Between the battery and the 230 V electronics of a power station lies a shelf that also joins the end panels and carries the protective earth. Take the middle of its underside as datum. Battery posts for 4.2 mm screws are 74 mm to each side, 80 to each end. A 2 kg power board stands 10 up on nine points: 104 to each side at 146 forward, 0 and 114 rearward; and on the centreline at 151 and 87 forward and 84 rearward. Two 80 mm fans with 76.4 bores sit 42 to each side, axes 46 up, and blow into a duct starting 149.4 rearward; 90 is free above. The panels' screw bosses are 106 to each side, 186 to each end, 17 up. Sleeves 10 mm thick pass through 97 to each side, 174 to each end. Ribs on the side walls end 114.5 out and lean on it in a knock. Cables go down at the rear corners. 20,000 a year.

Earth, fans and panels all meet here, so I make the shelf from one sheet of 1.2 mm galvanised steel, blanked and bent. It carries the earth itself, from two M4 studs.

The rear edge turns up into a fan wall 172 mm wide and 89.6 high, which just fits the height. Between the fan bores 7.6 mm of steel remains. The long edges turn up by 9 mm; they stiffen the sheet and give the walls' ribs something to lean on, 0.5 mm away.

Arms at the corners reach past the sleeves, through 11 mm holes, and end in upright tabs for the panel screws. All bends have a 1.2 mm inside radius.

The battery screws are 4.2 mm in 5.5 mm holes. The end panels can therefore settle the shelf's position first, and these screws are tightened last. Two 16 mm holes take grommets for the cables.

The model, in FreeCAD:

```python
"""Deck."""

import math

import FreeCAD as App
import Part
from FreeCAD import Vector

PLAY = 0.2
TIES = [(x, y) for x in (-97, 97) for y in (-174, 174)]  # through-bolts, each tightened on a steel tube in an insulating sleeve
SLEEVE_D = 10
CEILING = 278
DECK_Z, DECK_T, DECK_X, DECK_FRONT, DECK_REAR = 188, 1.2, 114, -160, 149
DECK_POSTS = [(x, y) for x in (-74, 74) for y in (-80, 80)]
TAB_Y, TAB_Z, TAB_W, ARM_X, FAN_WALL_W, FLANGE_H = 186, 205, 11, 88, 172, 9
DECK_FLAT = DECK_X - 2 * DECK_T
TAB_X = DECK_FLAT - TAB_W / 2
FAN_PITCH = 71.5
FAN_BORE = 76.4
FAN_X = (-42, 42)
FAN_Z = 234
FAN_SCREWS = [(x + s * FAN_PITCH / 2, FAN_Z + s * FAN_PITCH / 2) for x in FAN_X for s in (-1, 1)]
FAN_WALL_TOP = CEILING - 2 * PLAY
EARTH_STUDS, GROMMETS, GROMMET_HOLE = [(-60, 132), (-78, 132)], [(-98, 134), (98, 134)], 16
DECK_HOLES = [(DECK_POSTS, 5.5), (EARTH_STUDS, 4), (GROMMETS, GROMMET_HOLE), (TIES, SLEEVE_D + 1)]  # the end panels place the deck in the base; its screws are tightened last
TRANSFORMER_AT = (0, -119)
CLAMP_PITCH = 64
CLAMP_SCREWS = [(TRANSFORMER_AT[0], TRANSFORMER_AT[1] + s * CLAMP_PITCH / 2) for s in (-1, 1)]  # through the transformer's feet and the board into the deck
POWER_SCREWS = [(x, y) for x in (-104, 104) for y in (-146, 0, 114)] + [(0, 84)]
STANDOFFS = POWER_SCREWS + CLAMP_SCREWS
CLEAR = 4.5


def bores(points, d, depth, direction):
    return [Part.makeCylinder(d / 2, depth, point, direction) for point in points]


def flange(wide, high, t, r):
    """A leg bent up from a sheet's edge at x = 0."""
    outer, c = r + t, math.sqrt(0.5)

    def at(x, z):
        return Vector(x, -wide / 2, z)

    edges = [
        Part.Arc(at(0, 0), at(outer * c, outer - outer * c), at(outer, outer)),
        Part.LineSegment(at(outer, outer), at(outer, high)),
        Part.LineSegment(at(outer, high), at(r, high)),
        Part.LineSegment(at(r, high), at(r, outer)),
        Part.Arc(at(r, outer), at(r * c, outer - r * c), at(0, t)),
        Part.LineSegment(at(0, t), at(0, 0)),
    ]
    profile = Part.Wire([edge.toShape() for edge in edges])
    return Part.Face(profile).extrude(Vector(0, wide, 0))


def deck_outline():
    reach = TAB_Y - 2 * DECK_T
    half = [(ARM_X, DECK_FRONT), (ARM_X, -reach), (DECK_FLAT, -reach), (DECK_FLAT, reach), (ARM_X, reach), (ARM_X, DECK_REAR - 2 * DECK_T)]
    return half + [(-x, y) for x, y in half[::-1]]


outline = [Vector(x, y, 0) for x, y in deck_outline()]
deck = Part.Face(Part.makePolygon(outline + outline[:1])).extrude(Vector(0, 0, DECK_T))
legs = [(s * DECK_FLAT, 0, 90 - 90 * s, 280, FLANGE_H) for s in (-1, 1)] + [(0, DECK_REAR - 2 * DECK_T, 90, FAN_WALL_W, FAN_WALL_TOP - DECK_Z)]
legs += [(s * TAB_X, e * (TAB_Y - 2 * DECK_T), 90 * e, TAB_W, TAB_Z - DECK_Z + 6) for s in (-1, 1) for e in (-1, 1)]
for x, y, turn, wide, high in legs:
    leg = flange(wide, high, DECK_T, DECK_T)
    leg.rotate(Vector(0, 0, 0), Vector(0, 0, 1), turn)
    leg.translate(Vector(x, y, 0))
    deck = deck.fuse(leg)
deck = deck.removeSplitter()

up, forward = Vector(0, 0, 1), Vector(0, -1, 0)
holes = []
for points, d in (*DECK_HOLES, (STANDOFFS, 4.2)):
    holes += bores([Vector(x, y, 0) for x, y in points], d, DECK_T, up)
holes += bores([Vector(x, DECK_REAR, FAN_Z - DECK_Z) for x in FAN_X], FAN_BORE, DECK_T, forward)
holes += bores([Vector(x, DECK_REAR, z - DECK_Z) for x, z in FAN_SCREWS], 5.3, DECK_T, forward)
holes += bores([Vector(s * TAB_X, TAB_Y, TAB_Z - DECK_Z) for s in (-1, 1)], CLEAR + 0.5, 2 * TAB_Y, forward)
for hole in holes:
    deck = deck.cut(hole)

result = deck.removeSplitter()
Part.show(result)
```
